Each of the nine slots in a pump motor's stator needs insulation between its copper wires and the iron. Sizes count from the motor's axis.
- Slot: flat outer wall at 38 mm, 19.1 mm wide; flat inner wall at 25.5 mm, 10 mm wide; corners rounded 1 mm.
- The inner wall has a 2.5 mm mouth in its middle. Wire is laid through it by needle after the liner is in.
- Core: 70 mm long, with a 3 mm plastic insulator of the same slot outline on each end. Wires turn over the insulators' outer faces.
- A wedge with a foot 8.4 mm wide is pushed in last, and closes the mouth from inside.
- Voltage to the core: up to 384 V, switched.
- The winding is varnished; a thermistor stops the motor at 150 °C.
- Every square millimetre taken is lost to copper.
- 180,000 a year.

Film is thin and still covers a whole slot wall. I cut 0.25 mm PEN (polyethylene naphthalate) film flat and fold it to the slot's outline. At 384 V it sees 384/0.25 = 1.5 kV/mm. It takes some 13 of the slot's 181 mm², about 7%.

The fold goes round all four walls and stops at the mouth, leaving the full 2.5 mm open for the needle. The two lips beside the mouth cover the tooth tips. The wedge's 8.4 mm foot lies over them by almost 3 mm a side, so no wire can slip round the film's edge to the iron.

At 76 mm the liner runs through the core and both end insulators and finishes flush with their outer faces. A liner of the core's length would leave a seam at the end of the iron.

Plain polyester (PET) film is of thermal class 130, so the 150 °C cut-out would let it run 20 °C too hot. PEN is of class 155, which is 5 °C above the cut-out. The film's life near the 150 °C cut-out is still to be tested.

CAD program (build123d, mm):

```python
"""Slot liner."""

from math import cos, radians, tan
from build123d import *

CORE_L = 70
SLOTS = 9
TOOTH = 8
SLOT_IN = 25.5
SLOT_OUT = 38
SLOT_CORNER = 1
SLOT_MOUTH = 2.5
LINER_T = 0.25  # PEN film, thermal class 155
CUFF = 3
CUT = Mode.SUBTRACT


def slot_half(x, inset=0):
    """Half the width of a stator slot between parallel teeth."""
    half = radians(180 / SLOTS)
    return x * tan(half) - (TOOTH / 2 + inset) / cos(half)


def slot(inset=0):
    side = [(x, slot_half(x, inset)) for x in (SLOT_OUT - inset, SLOT_IN + inset)]
    with BuildSketch() as sketch:
        Polygon(*side, *[(x, -y) for x, y in side[::-1]], align=None)
        fillet(sketch.vertices(), SLOT_CORNER - inset)
    return sketch.sketch


with BuildPart() as part:
    with BuildSketch():
        add(slot())
        add(slot(LINER_T), mode=CUT)
        with Locations((SLOT_IN, 0)):
            Rectangle(2, SLOT_MOUTH, mode=CUT)
    extrude(amount=CORE_L + 2 * CUFF)

result = part.part
```
